Two motor cables, 10 and 4 mm thick, cross the turning part of a welding robot in the open, and need a guard against spatter from above and from the side. Take the waist axis as x = y = 0, and heights from a row of two M6 threads at x = -40 and 10 in a vertical machined face at y = 138, which reaches 15 mm above and below them. The cables pass at y = 88 to 104 and 37 mm up, and rise to the rear beyond x = -85; a motor beside them fills y up to 45 and stands 190 mm high, the wire spool's carrier begins at x = 58 and y = 189, somebody may lean on the guard with 200 N, and 1,500 are wanted yearly.

I fold the guard from one 4 mm sheet, as a box that is open below and toward the motor. It spans x = -80 to 40 and starts at y = 54, 9 mm clear of the motor. Its lower edge is 52 mm above the screws, so the cables run in beneath it. The rear wall stops 46 mm higher, where they rise.

Only the outer wall reaches the machined face, by a leg 94 mm wide with two M6 clearance holes. The leg is the weak section. With 200 N at the top, 178 mm above the face's edge, it sees 35.6 N m on 94 × 4² / 6 = 251 mm³, or 142 MPa. S355 takes that with ample reserve.

Laser cutting and folding need no tool of their own. The corners stay unwelded, since spatter has to be stopped, not water. The bends have an inside radius of one sheet thickness.

The part in OpenSCAD (millimetres):

```openscad
// Turret hood. Shields the J2 motor's cables from spatter.
//
// Heights count from the underside of the robot's base, so the two screws lie at z = 363.

$fn = 96;
eps = 0.01;

CLEAR_6 = 6.6;
WAIST_DEEP = 46;
BOLT_GRIP = 23;
DECK_Z = 279;
J1_FACE = DECK_Z + BOLT_GRIP + WAIST_DEEP;
TURRET_EDGE = 138;
HOOD_X = [-80, 40];
HOOD_Y = 54;
HOOD_Z = [415, 556];
HOOD_T = 4;
HOOD_SCREWS = [for (x = [-40, 10]) [x, J1_FACE + 15]];

back = HOOD_X[0];
front = HOOD_X[1];
low = HOOD_Z[0];
top = HOOD_Z[1];
side = TURRET_EDGE + HOOD_T;
bend = 2.5 * HOOD_T;


module oblong(us, vs, radius = 0) {
    offset(r = radius) offset(delta = -radius)
        translate([us[0], vs[0]]) square([us[1] - us[0], vs[1] - vs[0]]);
}

// Extrudes an (x, z) sketch along y.
module pad_y(start, end) {
    translate([0, end, 0]) rotate([90, 0, 0]) linear_extrude(end - start) children();
}

// Extrudes a (y, z) sketch along x.
module pad_x(start, end) {
    translate([start, 0, 0]) rotate([90, 0, 90]) linear_extrude(end - start) children();
}

// Sheet that is bent around a rectangle; the inside radius is one thickness.
module strip(us, vs) {
    difference() {
        oblong(us, vs, 2 * HOOD_T);
        oblong([us[0] + HOOD_T, us[1] - HOOD_T], [vs[0] + HOOD_T, vs[1] - HOOD_T], HOOD_T);
    }
}

difference() {
    union() {
        pad_y(HOOD_Y, side - bend) difference() {
            strip(HOOD_X, [low - bend, top]);
            oblong([back - 1, front + 1], [low - bend - 1, low]);
            oblong([back - 1, back + bend], [low - bend - 1, top - 95]);
        }
        pad_x(back + bend, front - bend) intersection() {
            strip([HOOD_Y - bend, side], [low - bend, top]);
            oblong([HOOD_Y, side + 1], [low, top + 1]);
        }
        pad_y(TURRET_EDGE, side)
            oblong([back + HOOD_T, front - HOOD_T], [low, top - bend]);
        pad_y(TURRET_EDGE, side)  // leg
            oblong([HOOD_SCREWS[0][0] - 22, HOOD_SCREWS[1][0] + 22], [J1_FACE + 3, low + 10], 4);
    }
    pad_y(TURRET_EDGE - eps, side + eps)
        for (at = HOOD_SCREWS) translate(at) circle(d = CLEAR_6);
}
```
